- Carries one side of a drone's roll drive from a hanging strap.
- The drive has a round peg, 17.9 mm thick and 12 mm long, with a level 3 mm cross hole, running fore and aft, 6 mm from the drive's flank. Datum: that flank and the peg's axis.
- The strap's face stands 54 mm from the flank, square to the axis. It is 3 mm thick, with four M3 clearance holes on a 14 mm circle, 45° off the vertical.
- The camera hangs 80 mm ahead of this axis. At 3 g that twists the tube with up to 2.2 N m; its share of the weight is 22 N.
- The drive must not turn on the peg.
- A bar swings past 18 mm ahead of the axis.
- Dry outdoor air. 100 a year.

Twist matters more than weight here, and both are small: 2.2 N m in a 20 × 1 mm tube makes about 4 MPa. The ends therefore set the sizes.

One end slides over the peg, so the bore is 18 mm, which leaves a thin gap for adhesive. A 3 mm pin through tube and peg, 6 mm in, backs the bond against twist with about 120 N on each side.

The other end needs threads for the strap's screws. I leave it closed, 6 mm thick, with four tapped M3 holes; a screw 8 mm long gets 5 mm of thread behind the strap. An outside diameter of 20 mm leaves 1.5 mm of metal beyond those holes and clears the swinging bar by 8 mm.

Drilling the bore out of drawn 6061-T6 bar gives tube and end in one piece, with no plug to fix. Pin hole and threads follow in a jig.

The model, in CadQuery:

```python
"""Short tube."""

import cadquery as cq

CROSS_PIN_D = 3
SQUARE = 34
ROLL_X = -17
TUBE_D = 20
TUBE_BORE = 18
TUBE_END = 6
TUBE_PCD = 14
PEG_L = 12
HANGER_X = 88
length = HANGER_X + ROLL_X - SQUARE / 2

tube = (
    cq.Workplane("XY")
    .circle(TUBE_D / 2)
    .extrude(length)
    .faces("<Z")
    .workplane()
    .hole(TUBE_BORE, length - TUBE_END)
    .faces(">Z")
    .workplane(origin=(0, 0, length))
    .polarArray(TUBE_PCD / 2, 45, 360, 4)
    .hole(3)
)
cross_pin = (
    cq.Workplane("XZ", origin=(0, 0, PEG_L / 2))
    .circle(CROSS_PIN_D / 2)
    .extrude(TUBE_D, both=True)
)

result = tube.cut(cross_pin)
```
